- Job: carries the threads of six screws that press a dry transformer's coils down onto their supports.
- Seat: the inside of a steel clamp channel's lower flange. The flange is 8 mm thick and has 13.5 mm clearance holes for the screws.
- Screws: M12, upright, at ±174.7, ±385.3 and ±734.7 mm from the middle of the clamp. All lie 28.6 mm from the inner face of its web.
- Height: the underside of each screw head stands 27 mm above the flange. A lock nut 10.8 mm high, 18 mm across flats, goes between the head and this part. Some downward adjustment must remain.
- Room: 57 mm across the flange, and 1530 mm between the clamp's end plates.
- Load: upward thrust of the screws, with the core's constant 100 Hz hum and jolts on the lorry.
- Number: 120 a year.

The flange has only clearance holes, so the threads need a piece of their own. One bar for all six screws keeps them in line and needs one setting-up, where six loose blocks would each have to be placed.

It is 25 x 12 mm flat bar in S235, sawn to 1509 mm and tapped. This steel welds readily to the clamp. The length leaves about 10 mm to each end plate.

- **Thickness, 12 mm:** it gives an M12 thread 12/1.75 = 6.9 turns. Above it, 27 − 12 − 10.8 = 4.2 mm remains for screwing further down.
- **Width, 25 mm:** the lock nut, 20.8 mm over its corners, sits fully on the bar. About 16 mm of flange stays free on each side for welding.
- **Holes:** they go right through, because the screws must reach the coil supports below. Each end hole has 20 mm of bar beyond its centre.

The model, in FreeCAD:

```python
"""Jack bar."""

import math

import FreeCAD as App
import Part
from FreeCAD import Vector

LIMB_PITCH = 560
LIMB_YS = (-LIMB_PITCH, 0, LIMB_PITCH)
BLOCK_ANGLE = 50
BLOCK_R = 228
JACK_BAR = (25, 12)


def both(half):
    return (-half, half)


def plate(wide, long, t, d, centres):
    """A flat piece on z = 0, with holes of one size."""
    part = Part.makeBox(wide, long, t, Vector(-wide / 2, -long / 2, 0))
    holes = [Part.makeCylinder(d / 2, t, Vector(x, y, 0)) for x, y in centres]
    return part.cut(holes)


JACK_DY = BLOCK_R * math.sin(math.radians(BLOCK_ANGLE))
JACK_YS = [y + dy for y in LIMB_YS for dy in both(JACK_DY)]


def make_jack_bar():
    """Tapped for the screws that press the coil blocks down."""
    return plate(JACK_BAR[0], 2 * JACK_YS[-1] + 40, JACK_BAR[1], 12, [(0, y) for y in JACK_YS])


result = make_jack_bar()
Part.show(result)
```
